Needed: the bond between a flat acrylic cover and the aluminium deck of a desk unit, which also keeps dust off the screen underneath. All positions are from the screen's centre.

- Cover: 200 x 33 mm, corners of 1.5 mm, centred. The bond must not show at its edge.
- Deck below: flat, with a pocket 76.2 x 29.2 mm, centred 1.5 mm to the right. Its walls lean in, and at the module's underside the long ones are 28.8 mm apart. The module is taped to its floor.
- From the pocket's right end a channel for the module's tail, 17.5 mm wide and 1.2 mm deep, runs to 68.5 mm right of centre. A slot through the deck, 15 x 2.5 mm at 66 mm, leads the tail into the unit and lets its dusty air into the pocket.
- In the pocket, flush with the deck, lies a display module of 75 x 28 mm, also 1.5 mm to the right. Its lit area is 66 x 26 mm, centred, and must stay uncovered.
- The cover needs at least 0.4 mm of air over the module, and grows 0.3 mm more than the deck over its full width.
- 2,500 a year.

The bond has to stretch, seal and fill a gap together, which suits double-sided black foam. A steel-rule die cuts it as one frame, so there are no joints for dust to pass.

It is 0.5 mm thick, which gives the air gap. The cover's extra growth is 0.15 mm at each end, and foam of that thickness can shear so far.

The outline is 199.2 x 32.2 mm, 0.4 mm inside the cover all round, so the edge stays hidden.

The window is 68 x 27 mm. It clears the lit area by 1 mm at the ends and 0.5 mm along the sides, and still laps 0.5 mm onto the module's long rims. That lap closes the gap round the module, provided that the module lies in the middle. The pocket lets it lie 0.4 mm off, which would leave 0.1 mm of lap on one side, too little for the spread of die cutting and laying by hand. So the module must be laid between 0.3 mm shims along its long sides, pulled out once it sticks. It then lies within 0.1 mm of the middle and keeps 0.4 mm of lap before that spread. On the right the frame bridges the tail's channel and sticks to 31 mm of deck beyond it. The long strips are 2.6 mm wide, enough to handle after die cutting, and 1.5 mm of that width sticks to the deck itself.

The part in OpenSCAD (millimetres):

```openscad
// Lens tape.

$fn = 96;

WIDTH = 200; // the top face
DEPTH = 124;
INNER_R = 1;
CORNER_R = 1.5;
BAND_REAR = 29;
LENS_W = DEPTH / 2 - BAND_REAR;

// a frame that carries the lens and seals on the display's rim
TAPE_T = 0.5;
TAPE_INSET = 0.4;
WINDOW = [68, 27];

module plate_outline(length, width, radius) {
    offset(r = radius)
        square([length - 2 * radius, width - 2 * radius], center = true);
}

module tape() {
    linear_extrude(TAPE_T)
        difference() {
            plate_outline(WIDTH - 2 * TAPE_INSET, LENS_W - 2 * TAPE_INSET, CORNER_R);
            plate_outline(WINDOW[0], WINDOW[1], INNER_R);
        }
}

tape();
```
